A measuring current transformer needs the magnetic ring that links a 2500 A busbar to its 5 A secondary.

1. The secondary has 500 turns and must generate 7.6 V at 50 Hz.
2. Magnetising may take no more than 25 ampere-turns.
3. The ring surrounds a window tube measuring 42.4 x 131.4 mm outside and lies in a case cavity 95 x 155 mm and 43 mm deep, all on one centre.
4. Wire and insulation cover every face of the ring to a depth of 3.7 mm. They must also fit in that space.
5. The wire is wound through the finished ring by a shuttle and must not be cut by its edges.
6. It works at up to 105 °C.
7. 20,000 are needed a year.

Space is tightest above and below the window: (155 - 131.4)/2 = 11.8 mm, less 7.4 mm for wire, leaves 4.4 mm for steel. The ring is therefore thin and deep, 3.1 x 25 mm.

Eleven layers of 0.27 mm strip give 74 mm² of steel, and 7.6/(4.44 x 50 x 500 x 74e-6) = 0.92 T. The path is 390 mm long, so 25 ampere-turns allow 64 A/m. Grain-oriented strip, wound so that the flux follows its rolling direction, needs well under that.

The strip is wound on a mandrel, spot welded and left uncut, since a joint would add an air gap. Annealing removes the winding stress. The corners have a 10 mm centreline radius, which the strip follows evenly. A 0.2 mm epoxy coat keeps the wire off the strip's edges.

CAD program (build123d, mm):

```python
"""Core."""

from build123d import *

HEIGHT = 160
WINDOW_H = 127
PATH_W, PATH_H, PATH_R = 60, (HEIGHT + WINDOW_H) / 2, 10
CORE_T = 3.1
CORE_W = 25
over = 0

with BuildPart() as ring:
    with BuildSketch():
        for side, mode in ((1, Mode.ADD), (-1, Mode.SUBTRACT)):
            out = side * (CORE_T / 2 + over)
            RectangleRounded(PATH_W + 2 * out, PATH_H + 2 * out, PATH_R + out, mode=mode)
    extrude(amount=CORE_W / 2 + over, both=True)
    if over:
        fillet(ring.edges().filter_by(Plane.XY), over)

result = ring.part
```
